- Lid of a small junction box: front, both sides and top. It must lift straight off while the cables stay connected.
- Datum: middle of the box, on the deck; y rear.
- The deck's front edge is at y -67.
- Tray inside it: 116.4 wide, rear wall at y 58.5 to 60 and 88.3 high, M3 nuts in its sides at y -42 and 8, z 9.
- A loom's gland leaves the tray's left side at y 37, z 32. It is 29 mm across its hexagon.
- On top lies a socket panel, 106 x 110, with M3 screws at (±48, ±49). The sockets and their nuts hang through within x -35 to 38.5 and y -51.5 to 41.5, and must lift out with the panel.
- Students lean on it and pull plugs.
- 150 a year.

Lifting off past a connected cable means that the left side needs an open slot, not a hole. I cut it away behind y 19 up to z 48, which clears the gland's hexagon with a flat on top and leaves the side open to the rear.

One 1.5 mm DC01 sheet makes the whole cover with three bends: both sides and the top fold back from the front. The box is 120 x 120 x 90 outside. The top lies over the sides with a 0.2 mm gap, so pressure from above soon rests on them.

The top has an 80 x 97 window, set 2 mm to the right and 4.5 to the front to follow the sockets; their nuts pass with at least 1.5 mm to spare. Four clinch nuts round it take the panel's screws, since 1.5 mm sheet is too thin to tap well. Powder coating finishes it.

The model, in FreeCAD:

```python
"""Box cover. Front, sides and top in one sheet. Origin: middle of the box, on the deck."""

import FreeCAD as App
import Part
from FreeCAD import Vector

CLEAR = {3: 3.4, 4: 4.5, 5: 5.5}
CLINCH_D = 4.2  # hole for a self-clinching nut or standoff M3
THIN, THIN_R = 1.5, 2  # box: sheet, inner bend radius
BOX_W, BOX_H, BOX_GAP = 120, 90, 0.2
BOX_SCREW_Y = (-42, 8)
BOX_SCREW_Z = 9
PANEL_SCREWS = (96, 98)
WINDOW = (2, -4.5, 80, 97)  # middle and size
GLAND_NOTCH = (19, 48)
UP = Vector(0, 0, 1)
LEFT = Vector(-1, 0, 0)
RIGHT = Vector(1, 0, 0)


def brick(x0, x1, y0, y1, z0, z1):
    return Part.makeBox(x1 - x0, y1 - y0, z1 - z0, Vector(x0, y0, z0))


def holes(d, depth, face, *points):
    """Holes from these points, on a face that looks that way."""
    return [Part.makeCylinder(d / 2, depth, Vector(*p), face * -1) for p in points]


def bent(path, t, r, along):
    """A folded sheet that lies left of a path of square left turns, bent at inner radius r."""
    points = [Vector(*p) for p in path]
    left = [along.cross(b - a).normalize() for a, b in zip(points, points[1:])]
    inner = [p + (a + b) * t for p, a, b in zip(points, [Vector(), *left], [*left, Vector()])]
    sheet = Part.Face(Part.makePolygon([*points, *reversed(inner), points[0]])).extrude(along)
    for corners, radius in ((points, r + t), (inner, r)):
        middles = [p + along * 0.5 for p in corners[1:-1]]
        edges = [e for e in sheet.Edges if any((e.CenterOfMass - m).Length < 0.01 for m in middles)]
        sheet = sheet.makeFillet(radius, edges)
    return sheet


def near(a, b):
    return abs(a - b) < 0.01


HALF, FOLD = BOX_W / 2, THIN + THIN_R
PANEL_HOLES = [(s * PANEL_SCREWS[0] / 2, t * PANEL_SCREWS[1] / 2) for s in (-1, 1) for t in (-1, 1)]

# Front and sides, then front and top
sides = bent(
    [(-HALF, HALF, 0), (-HALF, -HALF, 0), (HALF, -HALF, 0), (HALF, HALF, 0)],
    THIN, THIN_R, Vector(0, 0, BOX_H - THIN - BOX_GAP),
)
sides = sides.cut(brick(-HALF, HALF, -HALF, FOLD - HALF, BOX_H - FOLD, BOX_H))
x = FOLD - HALF
front = bent([(x, HALF, BOX_H), (x, -HALF, BOX_H), (x, -HALF, 0)], THIN, THIN_R, Vector(BOX_W - 2 * FOLD, 0, 0))
top = brick(-HALF, HALF, FOLD - HALF, HALF, BOX_H - THIN, BOX_H)
cover = sides.fuse(front).removeSplitter().fuse(top).removeSplitter()

# Window
x, y, width, length = WINDOW
window = brick(x - width / 2, x + width / 2, y - length / 2, y + length / 2, BOX_H - THIN, BOX_H)
window = window.makeFillet(3, [e for e in window.Edges if near(e.CenterOfMass.z, BOX_H - THIN / 2)])

# Gland notch
notch = brick(-HALF, THIN - HALF, GLAND_NOTCH[0], HALF, 0, GLAND_NOTCH[1])
notch = notch.makeFillet(3, [
    e for e in notch.Edges
    if near(e.CenterOfMass.y, GLAND_NOTCH[0]) and near(e.CenterOfMass.z, GLAND_NOTCH[1])
])

cuts = [window, notch]
cuts += holes(CLINCH_D, THIN, UP, *((x, y, BOX_H) for x, y in PANEL_HOLES))
for face in (LEFT, RIGHT):
    cuts += holes(CLEAR[3], THIN, face, *((face.x * HALF, y, BOX_SCREW_Z) for y in BOX_SCREW_Y))
for tool in cuts:
    cover = cover.cut(tool)

result = cover.removeSplitter()
Part.show(result)
```
